At the middle of a pool robot two brush rollers meet on one fixed 10 mm stainless axle, with a bracket on the centre plane between them, 4.5 mm thick at its root and 3.8 mm at the axle. The piece wanted here closes the inner end of one roller and lets it turn on the axle at 60 rpm, either way. Measured from the centre plane, the roller's tube starts at 11 mm; its bore is 39 mm, with two opposite windows 8.6 mm wide, 4.5 to 8 mm in from its end. Brush fins sweep over the piece outside a radius of 29.5 mm. The tube must fill and drain through it. Setting the full robot down loads each roller end with up to 55 N. Sandy water is the only lubricant; 20,000 a year.

This is bearing and end plug in one, so I use acetal, which runs in water on stainless steel without swelling tight.

The bore starts at 10.3 mm and opens slightly inward for the mould. It is 16.6 mm long, but the axle is straight, so a new ring bears near its narrow end: over 2 mm, 55 N gives 55/(10 x 2) = 2.8 MPa, which acetal stands. Wear then spreads the load along the bore. The hub's face stands at 2.4 mm and runs just clear of the bracket.

A spigot 38.9 mm across enters the tube by 8 mm. Two barbs snap into its windows, so no screw or glue is needed. Openings in the web behind the barbs let the mould form their shoulders without slides.

The web is 2.5 mm thick and has six 6 mm holes on a 12.5 mm radius, through which the roller floods. A rim 57 mm across lies 1 mm under the fins. The mould parts at its widest edge.

The model, in OpenSCAD:

```openscad
// Centre ring.

$fn = 180;

WALL = 3;
SKIN = 2.5;
LEAD = 0.7;
FLOOD_HOLES = [6, 12.5, 6];  // count, radius and diameter, in each end of a roller
AXLE_BORE = 10.3;
TUBE_BORE = 19.5;
TUBE_IN = 11;
SEAT = 8;
RING_R = 28.5;
RING_IN = 2.4;

// two on each spigot snap into windows of the roller tube
BARB = 0.7;
BARB_HALF = 4;
BARB_DEPTH = 4.6;

back = TUBE_IN - SKIN;
hub = AXLE_BORE / 2 + 2.4;
r = TUBE_BORE - 0.05;  // outside of the spigot
tip = TUBE_IN + SEAT;
shoulder = TUBE_IN + BARB_DEPTH;
eps = 0.01;

// A profile of [r, z] revolved about Z.
module turned(profile) {
    rotate_extrude() polygon(profile);
}

// The two opposite pieces of a turned shape that are as wide as a barb.
module barb_width() {
    intersection() {
        children();
        translate([-BARB_HALF, -30, 0]) cube([2 * BARB_HALF, 60, 200]);
    }
}

// A ring that enters the roller tube, with its barbs; its root runs through the web.
module spigot() {
    turned([
        [r - 2.4, back], [r - 2.4, TUBE_IN], [r - 2.2, tip],
        [r - 0.6, tip], [r, tip - 1], [r, back]
    ]);
    barb_width() turned([
        [r - 1, shoulder], [r + BARB, shoulder],
        [r + BARB, shoulder + 0.6], [r - 0.6, tip]
    ]);
}

// The openings in the web behind the barbs.
module barb_windows() {
    barb_width() turned([
        [r - 1, shoulder], [r + 1.4, shoulder],
        [r + 1.6, TUBE_IN - WALL], [r - 1, TUBE_IN - WALL]
    ]);
}

// They let a roller fill and drain.
module flood_holes() {
    count = FLOOD_HOLES[0];
    slope = tan(1);
    for (k = [0 : count - 1])
        rotate(180 / count + 360 * k / count)
            translate([FLOOD_HOLES[1], 0, back - eps])
                cylinder(h = SKIN + 2 * eps,
                         r1 = FLOOD_HOLES[2] / 2 + eps * slope,
                         r2 = FLOOD_HOLES[2] / 2 - (SKIN + eps) * slope);
}

// The chamfer at the mouth of the bore.
module lead_in() {
    mouth_r = AXLE_BORE / 2 + 0.15 + LEAD;
    slope = tan(35);
    translate([0, 0, tip - 2 * LEAD])
        cylinder(h = 2 * LEAD + eps,
                 r1 = mouth_r - 2 * LEAD * slope,
                 r2 = mouth_r + eps * slope);
}

// Hub, web and rim, with the rim's outer edge rounded.
module body() {
    round_r = 1;
    turn = atan2(TUBE_IN - RING_IN - 1, 0.15);
    centre = [RING_R - 0.15 - round_r * tan(turn / 2), RING_IN + 1 + round_r];
    steps = 16;
    turned(concat(
        [
            [AXLE_BORE / 2, RING_IN], [hub, RING_IN], [hub + 0.2, back],
            [RING_R - 2.7, back], [RING_R - 2.5, RING_IN + 1]
        ],
        [for (i = [0 : steps])
            let (a = -90 + turn * i / steps)
            centre + round_r * [cos(a), sin(a)]],
        [
            [RING_R, TUBE_IN], [hub + 0.2, TUBE_IN],
            [hub, tip], [AXLE_BORE / 2 + 0.15, tip]
        ]
    ));
}

union() {
    difference() {
        body();
        barb_windows();
        flood_holes();
        lead_in();
    }
    spigot();
}
```
